We need the long side member of a motion platform's welded base, 120 a year. It stands between two end members whose facing sides are parallel and 1120 mm apart. They are 40 mm high, and top and underside must run level with them, because plates are welded across. Other members butt against its inner side, which must be flat.

Measure from the middle of its length. An M12 floor anchor passes through there, on the centre line, in a welded-in sleeve of 20 mm outside diameter. The end members are held to the floor 600 mm from the middle. In a hard stop, a leg pulls upward with 8.8 kN at 270 mm from the middle. Width may be up to 100 mm. It works indoors, on concrete.

This is a beam held at its middle and near its ends, with a fixed height of 40 mm. Rectangular S235 tube gives flat sides to weld to and needs only a saw and a drill.

The 8.8 kN pull gives 8.8 × 270 × 330 / 600 = 1,310 N m. An 80 × 40 × 3 mm tube has a section modulus of about 8,900 mm³, so the stress is 147 MPa, against a yield of 235.

The tube is cut square to 1120 mm, to meet both end members. One 20 mm hole goes through top and bottom at mid length for the sleeve. The 80 mm width leaves 30 mm of tube on each side of it. The sleeve carries the bolt's clamping force, so the walls needn't be thick enough to resist crushing.

CAD program (OpenSCAD, mm):

```openscad
// Base side rail.

$fn = 96;

TUBE_DEPTH = 40;
TUBE_R = 5;
TUBE_WALL = 3;
RAIL = 80;
BOLT_SLEEVE_D = 20;  // keeps a bolt from crushing the tube; welded in and ground flush
BASE_Y = 640;  // half size

BASE_IN_Y = BASE_Y - RAIL;
SIDE_RAIL_LENGTH = 2 * BASE_IN_Y;
SIDE_RAIL_HOLES = [[0, 0]];

eps = 0.1;

module rounded_rectangle(width, depth, r) {
    offset(r = r)
        square([width - 2 * r, depth - 2 * r], center = true);
}

// A tube along x, centred on the origin.
module tube(width, length, wall = TUBE_WALL) {
    rotate([90, 0, 90])
        linear_extrude(height = length, center = true)
            difference() {
                rounded_rectangle(width, TUBE_DEPTH, TUBE_R);
                rounded_rectangle(width - 2 * wall, TUBE_DEPTH - 2 * wall, TUBE_R - wall);
            }
}

difference() {
    tube(RAIL, SIDE_RAIL_LENGTH);
    for (p = SIDE_RAIL_HOLES)
        translate(p)
            cylinder(d = BOLT_SLEEVE_D, h = TUBE_DEPTH + 2 * eps, center = true);
}
```
